Please design the housing at the end of a palletizing arm, held level by a link. Zero is the centre of its pivot on the forearm; x forward, y to the far side, z up. The forearm's eye, 127 across and 120 wide, sits in the housing, and the forearm leaves anywhere from 33° below straight back to 12° forward of upright. Sleeves of 70, with six M6 on 86, enter from y ±104. The link's pin, 30 across with a 58 × 6 head, is at x 200, z 275; its boss spans y 60 to 110. At x 200 a reducer (pilot 140, twelve M6 on 166) seats from below at z −177, a motor (80 square, spigot 70, four M6 on 90) from above at −50. Also provide threads near x 300, y −60 for conduit clip (M8), air (M8 × 1) and socket (M16 × 1.5), an M8 × 1 for a grease nipple into the reducer's room, and a 6 mm reamed hole for the gauge that sets the tool flange's zero, pointing at the reducer's axis at z −165, 60° from x toward y. Load: 120 kg at x 200, 2.5 kN in the link. Its weight hangs 2 m from the shoulder. 300 yearly.

Each kilogram here costs about 20 N m at the shoulder, so the housing is aluminium, A356 in the T6 state, and not iron. At 300 a year it is sand-cast on its side from a split pattern, with cores for the hollows.

Two cheeks, 38 mm thick, stand 4 mm clear of the forearm's eye on each side. A web joins them at x 72 to 170 and z −126 to −100, in front of and below the pivot, where the forearm never swings. The far cheek alone runs up as a horn to the link's pin, with a window to save weight. The pin's head is sunk flush in its boss.

A round pot, 192 mm across, holds the reducer, with the motor's pad on its roof. Both seats are bored on one vertical axis. A lug at the front near side takes the three threads. Machined faces have 3 mm of casting stock, but the lug's seats 1 to 3.6 mm, and the cheeks have 1.5° of draft. The lug's top and bottom and the pot's flat ends also lie along the pattern's draw, up to 113 mm deep, and would tear the sand if they were square, so they have 1.5° too. On the lug this is added metal, up to 3 mm on each face at the parting. The lug is cast 22 mm thick at its tip, and spot-faced where clip, air fittings and socket sit, so that they stand level, on faces 20 mm apart. The socket's hexagon lies about 3 mm deep in its seat, which is wide enough for a socket wrench. On the pot's lower end the draft adds up to 2.5 mm to the stock, and the facing takes it off. The roof is 18 mm thick at the parting and falls by up to 2.5 mm toward its sides, so that the grease nipple isn't sunk.

The model, in build123d:

```python
"""Wrist housing."""

import math
from functools import cache
from typing import NamedTuple
from build123d import *

UP = (0, 0, 1)
DOWN = (0, 0, -1)
NEAR = (0, -1, 0)
FAR = (0, 1, 0)
FRONT = (1, 0, 0)


def polar(radius, angle, centre=(0, 0)):
    return centre[0] + radius * math.cos(math.radians(angle)), centre[1] + radius * math.sin(math.radians(angle))


def at_y(point, y):
    """A point of the side view, at that depth."""
    return point[0], y, point[1]


def flat_ring(circle, count, z, start=0, centre=(0, 0)):
    """Points on a level pitch circle."""
    return [(*polar(circle / 2, start + 360 * k / count, centre), z) for k in range(count)]


def side_ring(circle, count, y, start=0, centre=(0, 0)):
    """Points on a pitch circle of the side view."""
    return [at_y(polar(circle / 2, start + 360 * k / count, centre), y) for k in range(count)]


DRILL_POINT, JIG_POINT = 140, 118  # degrees, of the mill's drills and of the drill press's


class Holes(NamedTuple):
    """Like holes: where they enter, the way out of the metal, and the length at full size (of the thread, if tapped)."""

    points: list
    out: tuple
    d: float
    depth: float
    pitch: float = 0  # tapped, if given
    through: bool = False
    reamed: bool = False
    spot: tuple = ()  # diameter of a spot face or counterbore whose floor is at the points, and the metal over it
    tip: float = DRILL_POINT
    sink: float = 0  # chamfer at the mouth

    @property
    def core(self):
        """The drill's diameter."""
        return round(self.d - self.pitch - self.reamed * (0.2 if self.d < 13 else 0.5) + 0.01, 1)

    @property
    def drilled(self):
        """Length of the drilled hole at its full diameter."""
        return self.depth + (0 if self.through else 3 * self.pitch)

    @property
    def run_out(self):
        """How far the drill goes beyond a machine reamer; on the drill press the reamer goes to the bottom."""
        return 2 * (self.reamed and self.tip == DRILL_POINT)


class Rim(NamedTuple):
    """The edge of a round machined face: its diameter, its middle, the way out of the metal."""

    d: float
    point: tuple
    out: tuple


DRAFT = 1.5  # degrees, on the patterns
STOCK = 3  # on machined faces of castings
LEAD_IN = 1  # chamfer on seats and shaft ends
EDGE_BREAK = 1  # chamfer on the cut edges that a hand meets, as wide as cast and plasma-cut outlines stray
CUP_GRIP = 0.03
COARSE = {4: 0.7, 5: 0.8, 6: 1, 8: 1.25, 10: 1.5, 12: 1.75, 16: 2, 20: 2.5}
GREASE_PORT = (8, 1)  # M8 x 1, for taper threads
MASTER_D = 6  # reamed holes that line up across each joint, in the pose as drawn, for the pin that sets the encoders' zero


def tapped(points, out, d, depth, through=False, **more):
    return Holes(points, out, d, depth, COARSE[d], through, **more)


def grease_ports(points, out, wall):
    return Holes(points, out, GREASE_PORT[0], wall, GREASE_PORT[1], True)


def mastering(point, out, depth, through=False):
    return Holes([point], out, MASTER_D, depth, through=through, reamed=True, tip=JIG_POINT)


def boss_rims(d, centre, y, parting):
    """The near and the far rim of a drafted boss that is d across at the parting."""
    return [Rim(round(d - 2 * abs(end - parting) * math.tan(math.radians(DRAFT)), 1), at_y(centre, end), out) for end, out in zip(y, (NEAR, FAR))]


CRANK_FRONT = polar(340, 54)  # the link's pin, from the pivot
AXIS_4 = 200


class Motor(NamedTuple):
    frame: float
    length: float
    flange: float  # its thickness
    spigot: float
    circle: float
    screw: int
    shaft: float
    shaft_length: float
    key: tuple  # DIN 6885 A: width, height, length, depth in the shaft
    end_screw: tuple  # in the shaft's end: thread, its depth
    plug: float  # across its two angled connectors


SMALL = Motor(80, 200, 8, 70, 90, 6, 19, 35, (6, 6, 22, 3.5), (6, 16), 16)  # axis 4


class Reducer(NamedTuple):
    pilot: float  # of the case
    flange: float
    flange_from: float
    flange_to: float
    case: float  # its length
    circle: float  # of the case's screws
    screws: int
    screw: int
    output: float  # pilot of the output
    length: float  # to the output's face
    output_circle: float
    output_screws: int
    output_screw: int
    bore: float
    pin_circle: float
    pin: float
    module: float  # of the first stage
    teeth: tuple  # of its sun and of each of its three planets
    planets: tuple  # z from, z to
    lip: tuple  # outside and width of the lip seal between case and output
    seal: tuple  # bore and cord of the O-ring in the output's face, inside its screws

    @property
    def ratio(self):
        return 1 + RING_PINS * self.teeth[1] // self.teeth[0]


RING_PINS = 40
WRIST_GEAR = Reducer(140, 184, 45, 61, 61, 166, 12, 6, 110, 65, 61, 8, 10, 21, 116, 5, 1, (18, 45), (0, 7), (125, 6), (42, 2))  # 101:1
PILOT_DEPTH = 20
BOSS_D, BOSS_Y = 90, (176, 226)  # bosses of the link's pins: across; y from and to of the one at the link's other end


class Taper(NamedTuple):
    """ISO 355 taper roller bearing."""

    bore: float
    outside: float
    width: float
    cone: float
    cup: float
    shoulder: float  # bore of the rib that the cup stands against
    abutment: float  # largest ring on the cone's small end that clears its cage

    @property
    def seat(self):
        return self.outside - CUP_GRIP


LINK_BEARING = Taper(30, 62, 17.25, 16, 14, 54, 37)
WRIST_SEAL = (70, 90, 10)
EYE_W = 62
EYE_GAP = 2
PIN_HEAD = (58, 6)
PIN_CORE = 23
FRONT_LINK_Y = BOSS_Y[0] - EYE_GAP - EYE_W / 2
CHEEK_Y, WRIST_BOSS_D, WRIST_PAD_Y = (64, 102), 124, 104
SLEEVE_FLANGE, SLEEVE_SCREWS = (100, 6), (86, 6)  # across, thick; circle, count
WRIST_HORN_Y = FRONT_LINK_Y - EYE_W / 2 - EYE_GAP
POT_D, POT_Z, POT_ROOM, MOTOR_4_Z = 192, (-177, -62), (132, -80), -50
MOTOR_4_PAD = (SMALL.frame + 4, 12)  # square, corner radius
WRIST_WEB_Z = (-126, -100)
WRIST_CHEEK_OUTLINE = [(75, -130), (215, -130), (215, -85)]
WRIST_HORN_OUTLINE = [(252, 120), (235, -75)]
WRIST_WINDOW = [(35, 55), (152, 185), (172, 20)]
MASTER_4_ANGLE, MASTER_4_Z = 60, -165  # radial holes in pot and flange, for a gauge with two pins


def side(y):
    """The side view's plane at that depth: sketch x is x, sketch y is z."""
    return Plane((0, y, 0), FRONT, NEAR)


def facing(point, out):
    return Plane(point, z_dir=out).location


def outline(corners, radius=0):
    with BuildSketch() as sketch:
        Polygon(*corners, align=None)
        if radius:
            fillet(sketch.vertices(), radius)
    return upright(sketch.sketch)


def upright(sketch):
    face = sketch.faces()[0]
    return face if face.normal_at().Z > 0 else -face


def disc(d, centre=(0, 0)):
    return Face(Wire.make_circle(d / 2)).moved(Pos(*centre))


def oblong(length, width, centre=(0, 0), corner=0):
    """A rectangle with round corners; without a corner radius, a slot with round ends."""
    with BuildSketch() as sketch:
        with Locations(centre):
            RectangleRounded(length, width, corner) if corner else SlotOverall(length, width)
    return upright(sketch.sketch)


def belt(*circles):
    """The outline that a belt takes round circles (centre, radius), given anticlockwise."""
    spans = []
    for (a, ra), (b, rb) in zip(circles, circles[1:] + circles[:1]):
        out = math.degrees(math.atan2(b[1] - a[1], b[0] - a[0]) - math.acos((ra - rb) / math.dist(a, b)))
        spans.append((polar(ra, out, a), polar(rb, out, b)))
    with BuildSketch() as sketch:
        with BuildLine():
            for (start, end), (following, _) in zip(spans, spans[1:] + spans[:1]):
                Line(start, end)
                TangentArc(end, following, tangent=Vector(end) - Vector(start))
        make_face()
    return upright(sketch.sketch)


def prism(face, plane, length, edge=0, draft=DRAFT):
    """An outline drawn off a plane with draft, its far edge rounded."""
    with BuildPart() as part:
        extrude(plane * face, length, dir=plane.z_dir, taper=draft)
        if edge:
            fillet(part.faces().sort_by(Axis(plane.origin, plane.z_dir))[-1].edges(), edge)
    return part.part


def slab(face, y, parting=None, edges=(0, 0)):
    """An outline of the side view from y[0] to y[1], drafted both ways from the parting, or straight without one."""
    with BuildPart() as part:
        if parting is None:
            extrude(side(y[1]) * face, y[1] - y[0], dir=NEAR)
        else:
            if y[0] < parting:
                extrude(side(parting) * face, parting - y[0], dir=NEAR, taper=DRAFT)
            if y[1] > parting:
                extrude(-(side(parting) * face), y[1] - parting, dir=FAR, taper=DRAFT)
        for end, radius in zip((0, -1), edges):
            if radius:
                fillet(part.faces().filter_by(Axis.Y).sort_by(Axis.Y)[end].edges(), radius)
    return part.part


def level(z, out=UP):
    return Plane((0, 0, z), FRONT, out)


def block(x, y, z, edge=0):
    with BuildPart() as part:
        with Locations((x[0], y[0], z[0])):
            Box(x[1] - x[0], y[1] - y[0], z[1] - z[0], align=(Align.MIN,) * 3)
        if edge:
            fillet(part.edges(), edge)
    return part.part


def contour(steps):
    """Corners (radius, height) of a half section given as (diameter, height) or (diameter, height, chamfer)."""
    points, corners = [Vector(s[0] / 2, s[1]) for s in steps], []
    for k, (step, point) in enumerate(zip(steps, points)):
        ends = (points[k - 1], points[(k + 1) % len(points)])
        corners += [point + (end - point).normalized() * step[2] for end in ends] if len(step) > 2 else [point]
    return [(round(p.X, 4), round(p.Y, 4)) for p in corners]


def turned(steps, point=(0, 0, 0), out=UP, rounds=()):
    """A half section revolved about the line through point along out; rounds: (corner's number, radius)."""
    with BuildPart() as part:
        with BuildSketch(Plane.XZ) as section:
            Polygon(*contour(steps), align=None)
            for k, radius in rounds:
                fillet(section.vertices().sort_by_distance((steps[k][0] / 2, steps[k][1]))[0], radius)
        revolve(axis=Axis.Z)
    return part.part.moved(facing(point, out))


def rod(d, heights, point=(0, 0, 0), out=UP):
    return Solid.make_cylinder(d / 2, heights[1] - heights[0]).moved(facing(point, out) * Pos(0, 0, heights[0]))


def cut(*shapes):
    add([solid for shape in shapes for solid in shape.solids()], mode=Mode.SUBTRACT)


def seat(d, depth, point, out, lead=LEAD_IN):
    """Bores a seat with its lead-in."""
    cut(turned([(0, 0), (d + 2 * lead, 0), (d, -lead), (d, -depth), (0, -depth)], point, out))


def face_off(d, point, out, over=STOCK + 1):
    """Takes the stock off a round face."""
    cut(rod(d, (0, over), point, out))


def rim_chamfer(rim):
    """The ring that breaking a rim takes away."""
    return turned([(rim.d - 4 * EDGE_BREAK, EDGE_BREAK), (rim.d + EDGE_BREAK, -1.5 * EDGE_BREAK), (rim.d + EDGE_BREAK, EDGE_BREAK)], rim.point, rim.out)


def break_rims(*rims):
    cut(*map(rim_chamfer, rims))


def drill(*groups):
    tools = []
    for holes in groups:
        over = holes.spot[1] if holes.spot else 0.5 * (not holes.reamed)
        mouth = [(0, over), (holes.spot[0], over), (holes.spot[0], 0), (holes.d, 0)] if holes.spot else [(0, over), (holes.d, over)]
        if holes.sink:
            mouth = [(0, over), (holes.d + 2 * (holes.sink + over), over), (holes.d, -holes.sink)]
        steps = [*mouth, (holes.d, -holes.depth)]
        if holes.through:
            steps.append((0, -holes.depth))
        else:
            core, length = holes.core, holes.drilled + holes.run_out
            steps += [(core, -holes.depth), (core, -length)] if length > holes.depth else []
            steps.append((0, -length - core / 2 / math.tan(math.radians(holes.tip / 2))))
        tool = turned(steps)
        tools += [tool.moved(facing(point, holes.out)) for point in holes.points]
    cut(*tools)


def pin_core(centre, y, parting):
    return slab(disc(PIN_CORE + 1, centre), (y[0] - 25, y[1] + 25), parting)


def pin_boss(centre, head_y, eye_y):
    """Faces a boss and bores it for a link pin, whose head lies flush on one side."""
    out = NEAR if head_y < eye_y else FAR
    face_off(BOSS_D + 8, at_y(centre, head_y), out, STOCK + 0.5)
    face_off(BOSS_D + 8, at_y(centre, eye_y), tuple(-Vector(out)), STOCK + 0.5)
    seat(PIN_HEAD[0] + 1, PIN_HEAD[1], at_y(centre, head_y), out, 0.5)
    seat(LINK_BEARING.bore, abs(eye_y - head_y) - PIN_HEAD[1], Vector(at_y(centre, head_y)) - Vector(out) * PIN_HEAD[1], out, 0.5)


WRIST_LUG_Z = (-128, -108)  # carries the last clip, the air outlet and the gripper's socket
WRIST_CLIP, AIR_OUTLET = (AXIS_4 + 62, -98, WRIST_LUG_Z[1]), (AXIS_4 + 102, -62, WRIST_LUG_Z[1])
TOOL_SOCKET, TOOL_SOCKET_THREAD = (AXIS_4 + 113, -28, WRIST_LUG_Z[0]), (16, 1.5)
LUG_STOCK = 1  # on the lug's faces at its tip, so that the seats clean up; the draft adds to it
LUG_SEATS = [(WRIST_CLIP, UP, 34), (AIR_OUTLET, UP, 20), ((*AIR_OUTLET[:2], WRIST_LUG_Z[0]), DOWN, 20), (TOOL_SOCKET, DOWN, 28)]  # spot faces: place, way out, across
WRIST_BOSS_Y = (WRIST_HORN_Y - BOSS_Y[1] + BOSS_Y[0], WRIST_HORN_Y)
POT_RIM, WRIST_BOSS_RIMS = Rim(POT_D - 5, (AXIS_4, 0, POT_Z[0]), DOWN), boss_rims(BOSS_D + 2, CRANK_FRONT, WRIST_BOSS_Y, CHEEK_Y[0])
WRIST_PAD_RIMS = [Rim(SLEEVE_FLANGE[0] + 5, (0, way * WRIST_PAD_Y, 0), (0, way, 0)) for way in (-1, 1)]
WRIST_HOLES = dict(
    case=tapped(flat_ring(WRIST_GEAR.circle, WRIST_GEAR.screws, POT_Z[0], 15, (AXIS_4, 0)), DOWN, 6, 16),
    motor=tapped(flat_ring(SMALL.circle, 4, MOTOR_4_Z, 45, (AXIS_4, 0)), UP, SMALL.screw, 15),
    grease=grease_ports([(AXIS_4 + 54, 0, POT_Z[1])], UP, POT_Z[1] - POT_ROOM[1]),
    clip=tapped([WRIST_CLIP], UP, 8, WRIST_LUG_Z[1] - WRIST_LUG_Z[0] + STOCK + 1, True),  # out through the draft on the other side, like the socket's
    air=grease_ports([AIR_OUTLET], UP, WRIST_LUG_Z[1] - WRIST_LUG_Z[0]),
    socket=Holes([TOOL_SOCKET], DOWN, TOOL_SOCKET_THREAD[0], WRIST_LUG_Z[1] - WRIST_LUG_Z[0] + STOCK + 1, TOOL_SOCKET_THREAD[1], True),
    master=mastering((*polar(POT_D / 2, MASTER_4_ANGLE, (AXIS_4, 0)), MASTER_4_Z), (*polar(1, MASTER_4_ANGLE), 0), 14),
    near_sleeve=tapped(side_ring(*SLEEVE_SCREWS, -WRIST_PAD_Y), NEAR, 6, 16),
    far_sleeve=tapped(side_ring(*SLEEVE_SCREWS, WRIST_PAD_Y), FAR, 6, 16),
    clamping=Holes([(x, CHEEK_Y[1], z) for x, z in ((75, 150), (210, 60))], FAR, 6, CHEEK_Y[1] - CHEEK_Y[0], through=True),
)


@cache
def wrist_body():
    """Moulded on its side: the cheeks are drawn outward from the core between them."""
    inner, outer = CHEEK_Y
    with BuildPart() as wrist:
        # the pot, whose flat ends lean in from the parting at y = 0
        foot, roof = POT_Z[0] - STOCK - POT_D / 2 * math.tan(math.radians(DRAFT)), POT_Z[1]
        add(turned([(0, foot - 1), (POT_D - 5, foot - 1), (POT_D, roof + 1), (0, roof + 1)], (AXIS_4, 0, 0), rounds=[(2, 10)]))
        ends = outline([(AXIS_4 - POT_D, foot), (AXIS_4 + POT_D, foot), (AXIS_4 + POT_D, roof), (AXIS_4 - POT_D, roof)])
        add(slab(ends, (-POT_D, POT_D), 0), mode=Mode.INTERSECT)
        add(prism(oblong(MOTOR_4_PAD[0], MOTOR_4_PAD[0], (AXIS_4, 0), MOTOR_4_PAD[1]), level(POT_Z[1] - 2), MOTOR_4_Z + STOCK - POT_Z[1] + 2))
        cheek = belt(((0, 0), WRIST_BOSS_D / 2), *[((x, z + 14), 14) for x, z in WRIST_CHEEK_OUTLINE])
        add(slab(cheek, (-outer, -inner), -inner, (8, 0)))
        add(slab(cheek, CHEEK_Y, inner, (0, 8)))
        horn = belt(((0, 0), WRIST_BOSS_D / 2 - 6), *[((x - 14, z), 14) for x, z in WRIST_HORN_OUTLINE[::-1]], (CRANK_FRONT, BOSS_D / 2 - 3))
        add(slab(horn - outline(WRIST_WINDOW, 12), (inner, outer - 0.5), inner, (0, 6)))
        add(slab(disc(BOSS_D + 2, CRANK_FRONT), (WRIST_BOSS_Y[0] - STOCK, WRIST_BOSS_Y[1] + STOCK), inner))
        add(block((72, AXIS_4 - 30), (-inner - 8, inner + 8), WRIST_WEB_Z, 8))  # web between the cheeks
        # the lug, whose top and bottom lean apart from its tip toward the parting
        lug = belt(((AXIS_4 + 40, -35), 34), (WRIST_CLIP[:2], 15), (AIR_OUTLET[:2], 15), (TOOL_SOCKET[:2], 18))
        low, high, tip = WRIST_LUG_Z[0] - LUG_STOCK, WRIST_LUG_Z[1] + LUG_STOCK, WRIST_CLIP[1] - 15
        lean = lambda way, z: Pos(0, tip, z) * Rot(way * DRAFT, 0, 0) * Pos(0, -tip, -z)
        below = block((AXIS_4, AXIS_4 + 150), (tip - 10, 10), (low - 20, low))
        add(prism(lug, level(low - 10), high - low + 10, 3, 0).moved(lean(1, high)) - below.moved(lean(-1, low)))
        for way in (-1, 1):
            add(slab(disc(SLEEVE_FLANGE[0] + 5), sorted((way * (outer - 5), way * (WRIST_PAD_Y + STOCK))), way * (outer - 5)))
    return wrist.part


@cache
def wrist_hollows():
    """Cored rooms: the pot, the pivot's two holes, the pin's hole."""
    low, hole, top = POT_Z[0] - 10, SMALL.spigot - 2 * STOCK, MOTOR_4_Z + 20
    pot = turned([(0, low), (POT_ROOM[0] + 2, low), (POT_ROOM[0], POT_ROOM[1]), (hole, POT_ROOM[1]), (hole - 2, top), (0, top)], (AXIS_4, 0, 0), rounds=[(2, 4)])
    return pot, slab(disc(WRIST_SEAL[0] - 2 * STOCK), (-WRIST_PAD_Y - 25, WRIST_PAD_Y + 25), 0), pin_core(CRANK_FRONT, WRIST_BOSS_Y, CHEEK_Y[0])


@cache
def wrist_casting():
    with BuildPart() as wrist:
        add(wrist_body())
        cut(*wrist_hollows())
    return wrist.part


def motor_pad_rim(over=0):
    """The outline of the motor's pad where it is faced, or so far outside it."""
    over -= round((MOTOR_4_Z - POT_Z[1] + 2) * math.tan(math.radians(DRAFT)), 1)
    return oblong(MOTOR_4_PAD[0] + 2 * over, MOTOR_4_PAD[0] + 2 * over, (AXIS_4, 0), MOTOR_4_PAD[1] + over)


with BuildPart() as wrist:
    add(wrist_casting())
    face_off(POT_D + 4, (AXIS_4, 0, POT_Z[0]), DOWN, 2 * STOCK + 1)  # stock and draft
    seat(WRIST_GEAR.pilot, PILOT_DEPTH + 1, (AXIS_4, 0, POT_Z[0]), DOWN)
    cut(prism(oblong(SMALL.frame + 6, SMALL.frame + 6, (AXIS_4, 0), 8), level(MOTOR_4_Z), STOCK + 1, 0, 0))
    seat(SMALL.spigot, MOTOR_4_Z - POT_ROOM[1] + 1, (AXIS_4, 0, MOTOR_4_Z), UP)
    for way in (-1, 1):
        face_off(SLEEVE_FLANGE[0] + 8, (0, way * WRIST_PAD_Y, 0), (0, way, 0))
        seat(WRIST_SEAL[0], WRIST_PAD_Y - CHEEK_Y[0] + 1, (0, way * WRIST_PAD_Y, 0), (0, way, 0))
    pin_boss(CRANK_FRONT, *WRIST_BOSS_Y)
    for point, out, across in LUG_SEATS:
        face_off(across, point, out)
    break_rims(POT_RIM, *WRIST_PAD_RIMS, *WRIST_BOSS_RIMS)
    reach, foot = MOTOR_4_PAD[0] / 2 + EDGE_BREAK, MOTOR_4_Z - 2 * EDGE_BREAK
    free_sides = block((AXIS_4 - reach, AXIS_4 + reach), (-reach, reach - MOTOR_4_PAD[1]), (foot, MOTOR_4_Z + EDGE_BREAK))  # of the motor's pad; the horn covers the fourth
    cut(free_sides - prism(motor_pad_rim(EDGE_BREAK), level(foot), 3 * EDGE_BREAK, 0, 45))
    drill(*WRIST_HOLES.values())

result = wrist.part
```
